End plate for the driven end of a ball-screw axis; 100 a year. Places are (across from the screw, up from the base's back).
- Base end: M4 threads at (±44, 6) and (±44, 18); 3 mm dowels at (±44, 12). The beam behind the base must not touch the plate.
- Screw at (0, 27). A bearing housing on the inner side has a 28 mm spigot entering 5.5 mm and M3 threads on a 35 mm circle. The plate must back its 22 mm bearing and pass a 17 mm lock nut.
- Buffers with 6 mm stems at (±36, 39).
- Lid on top at 55, screwed at ±17.5; its edges hang to 47.4 between ±28 and ±40.
- Motor plate on the inner side: M4 threads 36 x 32 mm apart round (87, 27). It moves 4.5 mm towards the screw and 1.5 mm away. Its 23 mm pulley must pass through.
- Belt cover outside: M3 at (-33, 27), (119, 5) and (119, 50).

Peak screw thrust is 840 N.

Bearing seat and dowel holes decide whether the screw runs parallel to the rails, so both are cut in one set-up from the inner face. That calls for milling, in 12 mm aluminium.

The seat is 28 mm wide and 6 mm deep. Behind it an 18.5 mm hole passes the lock nut and leaves a shoulder for the bearing. One dowel has a hole and the other a slot. The lower edge starts 0.3 mm up, so the beam can't push the plate off its dowels.

The plate runs out to 124 mm to carry the motor. Four slots with 6 mm of travel give the belt its slack and tension, and a 25 mm wide slot passes the 23 mm pulley. Two notches down to 46 clear the lid's edges.

Outward thrust tips the plate about its lower edge and puts about 570 N on each upper M4 screw to the base. Inward thrust puts 840 / 4 = 210 N on each M3 of the housing. Their heads are sunk.

The part in CadQuery (millimetres):

```python
"""X drive plate. End plate that reaches up to the X motor; its slots tension the belt."""

import math
import cadquery as cq

SIDES = (-1, 1)
PITCH = {3: 0.5, 4: 0.7, 5: 0.8, 6: 1, 8: 1.25}
CORE = {3: 2.5, 4: 3.3, 5: 4.2, 6: 5, 8: 6.8}
CLEAR = {3: 3.4, 4: 4.5, 5: 5.5, 6: 6.6, 8: 9}
COUNTERBORE = {3: 6, 4: 8, 5: 9.5, 8: 14}
LEAD_IN = 0.5
DOWEL_SLIP = {3: 3.02, 4: 4.02}
DOWEL_ROOM = {3: 4.5, 4: 6.5}
DOWEL_FLOAT = 2
MODULE_HALF = 50
SCREW_W = 27
END_T = 12
COVER_W = 55
COVER_SCREW_V = 17.5
STEP_V, STEP_W, STEP_R = 28, 46, 3
MOUNT_V = 44
END_SCREWS = [(s * MOUNT_V, w) for s in SIDES for w in (6, 18)]
END_DOWELS = [(s * MOUNT_V, 12) for s in SIDES]  # they set the bearings' line parallel to the rails
END_RELIEF = 0.3
BUFFER_V = 36
BUFFER_W = 39
BUFFER_STEM = 6
EAR_V = 42
FIXED_B = 6
SPIGOT_D = 28
HOUSING_LIP = 18.5
HOUSING_CIRCLE = 35
DRIVE_TOP = 124
BELT_CENTRES = 87
TENSION = 6
SLIDE_SCREWS = [(BELT_CENTRES + sv * 18, SCREW_W + sw * 16) for sv in SIDES for sw in SIDES]
BELT_COVER_SCREWS = [(-33, SCREW_W), (DRIVE_TOP - 5, 5), (DRIVE_TOP - 5, COVER_W - 5)]


def square(side, a=0, b=0):
    return [(a + sa * side / 2, b + sb * side / 2) for sa in SIDES for sb in SIDES]


def diagonal(circle, a=0, b=0):
    """Four places at 45 degrees on a bolt circle."""
    return square(circle / math.sqrt(2), a, b)


inner = cq.Workplane("YZ")
# seen from outside, so its x runs along -Y
outer = cq.Workplane(cq.Plane(origin=(-END_T, 0, 0), xDir=(0, -1, 0), normal=(-1, 0, 0)))
top = cq.Workplane("XY", origin=(-END_T / 2, 0, COVER_W))

notch = [(EAR_V, COVER_W), (EAR_V, STEP_W), (STEP_V, STEP_W), (STEP_V, COVER_W)]
plate = (
    cq.Workplane("YZ")
    .polyline(
        [(-MODULE_HALF, END_RELIEF), (DRIVE_TOP, END_RELIEF), (DRIVE_TOP, COVER_W)]
        + notch
        + [(-v, w) for v, w in reversed(notch)]
        + [(-MODULE_HALF, COVER_W)]
    )
    .close()
    .extrude(-END_T)
    .edges("|X")
    .edges(cq.selectors.BoxSelector((-END_T, -EAR_V - 1, STEP_W - 1), (0, EAR_V + 1, STEP_W + 1)))
    .fillet(STEP_R)
)

# the fixed bearing's seat, with its lead-in
plate = (
    plate.copyWorkplane(inner)
    .pushPoints([(0, SCREW_W)])
    .cboreHole(HOUSING_LIP, SPIGOT_D, FIXED_B)
    .faces(">X")
    .edges(cq.selectors.RadiusNthSelector(-1))
    .chamfer(LEAD_IN)
)
plate = (
    plate.copyWorkplane(outer)
    .pushPoints(diagonal(HOUSING_CIRCLE, 0, SCREW_W))
    .cboreHole(CLEAR[3], COUNTERBORE[3], 3.5)
)

# What every end plate has: screws and dowels into the base, two buffers and the cover's threads.
plate = (
    plate.copyWorkplane(outer)
    .pushPoints(END_SCREWS)
    .cboreHole(CLEAR[4], COUNTERBORE[4], 4.5)
)

# one dowel hole locates, and the slot, which points at it, clocks
plate = (
    plate.copyWorkplane(inner)
    .pushPoints(END_DOWELS[:1])
    .hole(DOWEL_SLIP[3], DOWEL_ROOM[3])
    .copyWorkplane(inner)
    .pushPoints(END_DOWELS[:1])
    .hole(round(DOWEL_SLIP[3] - 0.2, 1), DOWEL_ROOM[3] + 1)
    .copyWorkplane(inner)
    .pushPoints(END_DOWELS[1:])
    .slot2D(DOWEL_FLOAT + DOWEL_SLIP[3], DOWEL_SLIP[3])
    .cutBlind(-DOWEL_ROOM[3])
)

plate = (
    plate.copyWorkplane(inner)
    .pushPoints([(s * BUFFER_V, BUFFER_W) for s in SIDES])
    .cskHole(BUFFER_STEM, BUFFER_STEM + 2 * LEAD_IN, 90, depth=7)
)

# blind threads, drilled three pitches deeper
cover_screws = [(0, s * COVER_SCREW_V) for s in SIDES]
plate = (
    plate.copyWorkplane(top)
    .pushPoints(cover_screws)
    .hole(3, 7)
    .copyWorkplane(top)
    .pushPoints(cover_screws)
    .hole(CORE[3], 7 + 3 * PITCH[3])
)

# the motor's slots and the belt cover's screws
plate = (
    plate.copyWorkplane(inner)
    .pushPoints([(BELT_CENTRES - TENSION / 4, SCREW_W)])
    .slot2D(TENSION + 25, 25)
    .cutBlind(-END_T)
    .copyWorkplane(inner)
    .pushPoints([(v - TENSION / 4, w) for v, w in SLIDE_SCREWS])
    .slot2D(TENSION + CLEAR[4], CLEAR[4])
    .cutBlind(-END_T)
    .copyWorkplane(inner)
    .pushPoints(BELT_COVER_SCREWS)
    .hole(3)
)

result = plate
```
